- Carries a robot's mast and its electronics, inside a skirt of 230 mm radius.
- Datum: the deck's centre; x left, y back.
- Pillars below, M8: (±125, ±95).
- Mast foot on top, 90 × 90 mm, threaded M6 at (±35, ±35), screwed from below.
- Worst load: a shove of 200 N along y, 562 mm above the deck.
- Two circuit boards, 90 × 150 mm, centred at x ±100, on M3 standoffs at x ±60 and ±140, y −70, 0 and 70.
- Voice unit, M3: (56, 132), (120, 132). Radio, M3: (−98, −130), (−42, −130).
- Loudspeaker bracket, M4: (±30, 146); it reaches y 163.
- Cable grommets for 25 mm holes: (±25, −106), (−70, 138).
- 150 a year, dry air.

The shove turns the mast's foot with 200 × 562 = 112 N m. The pillar rows, 190 mm apart, answer with 590 N each. At the foot's bolts, 60 mm in from a row, the plate bends with 35 N m. I count only the width of the foot less its two holes, 77 mm. At 6 mm thick that gives 77 MPa, well within the strength of aluminium 5052-H32, which yields at 130 MPa or more.

The same 6 mm holds twelve turns of M3, so boards, voice unit and radio screw straight into the plate without nuts. In steel of equal thickness the plate would weigh almost three times as much, high above the wheels.

The outline is 300 × 330 mm: just past the boards at the sides and the loudspeaker's bracket at the back. Corners of 45 mm radius bring its furthest point to 205 mm from the centre, clear of the skirt.

It is laser-cut, but for the threads' core holes: at 2.5 mm for M3 and 3.3 mm for M4 they are too small for a clean laser cut in 6 mm aluminium, so they are drilled, then tapped. The plate stays bare.

The part in build123d (millimetres):

```python
"""Deck."""

from build123d import *

PILLARS = [(x, y) for x in (-125, 125) for y in (-95, 95)]
DECK, DECK_T = (300, 330, 45), 6
MOTOR_HOLE, SIGNAL_HOLE, BATTERY_HOLE = (-25, -106), (25, -106), (-70, 138)
GROMMET_D = 25
FOOT_BOLTS = [(x, y) for x in (-35, 35) for y in (-35, 35)]
BOARD_X = 100  # the control board is on the left, the drive board on the right
BOARD_BOLTS = [(x, y) for x in (-40, 40) for y in (-70, 0, 70)]
SPEAKER_FOOT = [(-30, 146), (30, 146)]
VOICE, RADIO = (88, 132, 52, 40, 20), (-70, -130, 44, 28, 14)
UNIT_EAR = 6  # from the case to its screw
SIDES = (1, -1)


def ears(unit):
    return [(unit[0] + s * (unit[2] / 2 + UNIT_EAR), unit[1]) for s in SIDES]


BOARD_POSTS = [(s * BOARD_X + x, y) for s in SIDES for x, y in BOARD_BOLTS]
UNIT_BOLTS = [p for unit in (VOICE, RADIO) for p in ears(unit)]
DECK_TAPS = [(3, [*BOARD_POSTS, *UNIT_BOLTS]), (4, SPEAKER_FOOT)]


def holes(*groups):
    """Circles for the groups (diameter, places)."""
    return [Pos(place) * Face(Wire.make_circle(d / 2)) for d, places in groups for place in places]


def plate(outline, thickness, *groups):
    with BuildPart() as part:
        with BuildSketch():
            add(outline)
            add(holes(*groups), mode=Mode.SUBTRACT)
        extrude(amount=thickness)
    return part.part


result = plate(RectangleRounded(*DECK), DECK_T, (8.5, PILLARS), (6.6, FOOT_BOLTS), (GROMMET_D, [MOTOR_HOLE, SIGNAL_HOLE, BATTERY_HOLE]), *DECK_TAPS)
```
